Design the blade that splits a pig's pelvis in one straight push of up to 1.87 kN.

It sits in a forked holder. The slot is 4.06 mm wide, 22 high and 30 deep, and its root takes the push. Two M4 screws cross the slot at mid-height, 8 and 22 mm from the root. The edge must lie 134 mm from the root, so that only the blade enters the cut, which is 80 mm deep.

The slot's lower side is 34 mm above the axis of a round knife. Between strokes the blade passes over a housing that reaches 32.5 mm, and into a washing slot that is 16 mm wide and 58 mm high above the same axis.

Bone, blood, and a spray after every carcass. Fitters swap it on the spot. 20 a year.

The slot takes a blade of 4 mm, and buckling allows no less. 104 mm stands free of the fork, and as a strut held at one end, 22 x 4 mm carries π² × 200,000 × 117 / 208² = 5.3 kN, nearly three times the push. At 3 mm it would be 2.3 kN, too close for a blade that may meet bone askew.

It is cut from 5 mm sheet of 420 stainless and hardened, to hold an edge in bone without rusting. Then both faces are ground flat, to between 3.97 and 4.00 mm: sheet of 4 mm may be 0.1 mm over and warps in hardening, and the slot leaves only 0.06 mm. The height of 22 mm fills the slot and stays inside the washing slot.

The edge is square to the stroke and ground at 15° on both faces, over the last 7.3 mm, so that the bone pushes it to neither side. A land of 0.1 mm keeps it from chipping.

The back is square and stands on the slot's root. The two holes are 4.5 mm, loose on the screws, which only hold the blade in.

The model, in build123d:

```python
"""Blade. Splits the pelvis. Its edge is square to the stroke and ground on both faces; its back bears on the root of the holder's fork.
Drawn lying flat: x runs along the stroke, with the slot's root at 260, y is the height above the round knife's axis, and z is the thickness."""

import math
from build123d import *

X, Y, Z = Vector(1, 0, 0), Vector(0, 1, 0), Vector(0, 0, 1)
HANGING = (Align.CENTER, Align.CENTER, Align.MAX)


def beside(y, x=0, z=0, way=1):
    """A plane square to y, facing along it or, if way is -1, against it; its own x is the program's x."""
    return Plane((x, y, z), x_dir=X, z_dir=Y * way)


def level(z, x=0, y=0, way=1):
    return Plane((x, y, z), x_dir=X, z_dir=Z * way)


CLEARANCE = {3: 3.4, 4: 4.5, 5: 5.5, 6: 6.6, 8: 9, 10: 11, 12: 13.5, 16: 17.5, 20: 22}
BLADE_T = 4
BLADE_SCREWS = [(268, 45), (282, 45)]
BLADE_X, BLADE_Z, BLADE_BEVEL = (260, 394), (34, 56), 15  # at full stroke its edge is level with the knife's and the fork is still behind the knife's cup


def holes(plane, points, d, depth):
    """Holes that go into the piece from a plane."""
    with Locations(*(plane * Pos(*p) for p in points)):
        Cylinder(d / 2, depth, align=HANGING, mode=Mode.SUBTRACT)


def outline(points, radius=0, plane=Plane.XY):
    with BuildSketch(plane) as sketch:
        Polygon(*(points if sum(a[0] * b[1] - a[1] * b[0] for a, b in zip(points, points[1:] + points[:1])) > 0 else points[::-1]), align=None)
        if radius:
            fillet(sketch.vertices(), radius)
    return sketch.sketch


(x0, x1), (z0, z1), half, land = BLADE_X, BLADE_Z, BLADE_T / 2, 0.05
heel = x1 - (half - land) / math.tan(math.radians(BLADE_BEVEL))
with BuildPart() as part:
    extrude(outline([(x0, -half), (heel, -half), (x1, -land), (x1, land), (heel, half), (x0, half)], plane=beside(z1, way=-1)), z1 - z0)
    holes(level(half), BLADE_SCREWS, CLEARANCE[4], BLADE_T)

result = part.part
```
